- Backs up a piston's toothed rack, so that tooth forces can't push it away from its pinion. Two per actuator, 6,000 a year.
- Slides 16.5 mm each way along a hard-anodised bore of 60 mm; all heights are from the bore's axis.
- The rack's back is two ribs, each reaching from about 4 to 8 mm off the middle plane. Where the shoe sits, the channel between them is 7.5 mm wide at its narrowest and over 10 mm deep.
- A notch across the ribs has its floor at 26.6 mm and is 16 mm long.
- Radial load up to 700 N, when the springs start to close a stuck valve.
- Greased air space, -20 to 80 °C. The shoe must not need a fastener.

Acetal slides well on anodised aluminium and moulds to shape, so no machining is left.

The shoe fills the space between notch and bore, which keeps it in place. Its outer face is part of a 59.9 mm cylinder, 0.05 mm off the bore, and its flat back sits on the notch's floor at 26.6 mm. It is 15.8 mm long, with 0.1 mm at each end, and 16 mm wide. On the two ribs the load makes about 700 N / (2 x 4 x 15.8 mm) = 5.5 MPa, low for acetal.

Two keys, 2 mm high, reach down between the ribs and stop it from shifting sideways. They span 7.2 mm in the 7.5 mm channel. I use two thin keys with a gap between them instead of one block, because a solid one would make a thick spot that sinks in the mould. The body is 2.3 to 3.4 mm thick. Acetal grows more than aluminium, by about 0.00009 per °C, so from 20 to 80 °C the gap to the bore shrinks by 3.35 mm x 60 x 0.00009 = 0.02 mm and 0.03 mm is left.

The model, in CadQuery:

```python
"""Rack shoe."""

import cadquery as cq

PLAY = 0.05
BORE = 60
GEAR_HALF = 8
SHOE_SEAT = 26.6
SHOE_L = 16

length = SHOE_L - 2 * 0.1

blank = (
    cq.Workplane("XY", origin=(0, 0, SHOE_SEAT))
    .rect(SHOE_L, 2 * GEAR_HALF)
    .extrude(BORE - SHOE_SEAT)
)

# keys between the rack's ribs
keys = (
    cq.Workplane("XY", origin=(0, 0, SHOE_SEAT - 2))
    .pushPoints([(0, side * (2.1 + 3.6) / 2) for side in (-1, 1)])
    .rect(length, 3.6 - 2.1)
    .extrude(2)
)

shoe = (
    cq.Workplane("YZ")
    .circle(BORE / 2 - PLAY)
    .extrude(length / 2, both=True)
    .intersect(blank)
    .union(keys)
)

result = shoe
```
